Two parallel rails under a drone's belly carry its load; this is one of them. Lengths are from the rail's middle.

- Cargo carriers bolt up from below with M8 screws at ±200. Their flat tops lie against the rail, so nothing may stand below its face.
- Above it, a bar in the frame has M6 threads at -150, 0 and 150. Spacers, 18 across, carry the rail at those points and hold it 1 mm clear of the plastic belly.
- The pair carries 80 kg. In a hard landing allow 7.5 g, which is 1.47 kN on each M8.
- Carriers are changed often, in rain and salt air.
- 120 rails a year.

This is a bar with holes, and I keep it so: flat 6061-T6, 25 x 14, sawn to 440 mm, then drilled, tapped and anodised, and last fitted with two wire inserts. It needs no tools.

The worst bending is at the outer frame screws, where the M8 load hangs 50 mm further out: 1,470 × 50 = 73.5 N m. The screw's hole and counterbore leave about 490 mm³ of section modulus there, so the stress is 150 MPa against a yield of 240.

The three M6 heads lie in counterbores 11 wide and 6.5 deep, half a millimetre below the face, so a carrier sits flat. Plain M8 threads through the full 14 mm would have 1.75 diameters of aluminium. That is ample for the load but not for the use: steel screws changed often in salt air wear bare aluminium threads and seize in them. So the two M8 holes are drilled 8.4 and tapped through for M8 wire inserts. After anodising they get stainless ones 12 mm long, 1 mm below the face at both ends and set in corrosion-inhibiting paste. Their tangs are broken out, so that a screw can pass right through.

One caution follows from the through thread: a screw that stands more than 1 mm out of the top touches the belly. Carriers need screws of the right length.

CAD program (CadQuery, mm):

```python
"""Cargo rail."""

import cadquery as cq

CLEAR = {3: 3.4, 4: 4.5, 5: 5.5, 6: 6.6}  # clearance holes
RAIL_W = 25
RAIL_H = 14
RAIL_L = 440
CARGO_Y = 200
RAIL_SCREWS = (-150, 0, 150)
RAIL_SINK = (11, 6.5)
INSERT_DRILL = 8.4  # tapped through for stainless M8 wire inserts, 12 long, fitted after anodising

rail = (
    cq.Workplane("XY")
    .box(RAIL_W, RAIL_L, RAIL_H, centered=(True, True, False))
    .faces("<Z")
    .workplane(origin=(0, 0, 0))
    .pushPoints([(0, y) for y in RAIL_SCREWS])
    .cboreHole(CLEAR[6], *RAIL_SINK)
    .faces(">Z")
    .workplane(origin=(0, 0, RAIL_H))
    .rarray(1, 2 * CARGO_Y, 1, 2)
    .hole(INSERT_DRILL)
)

result = rail
```
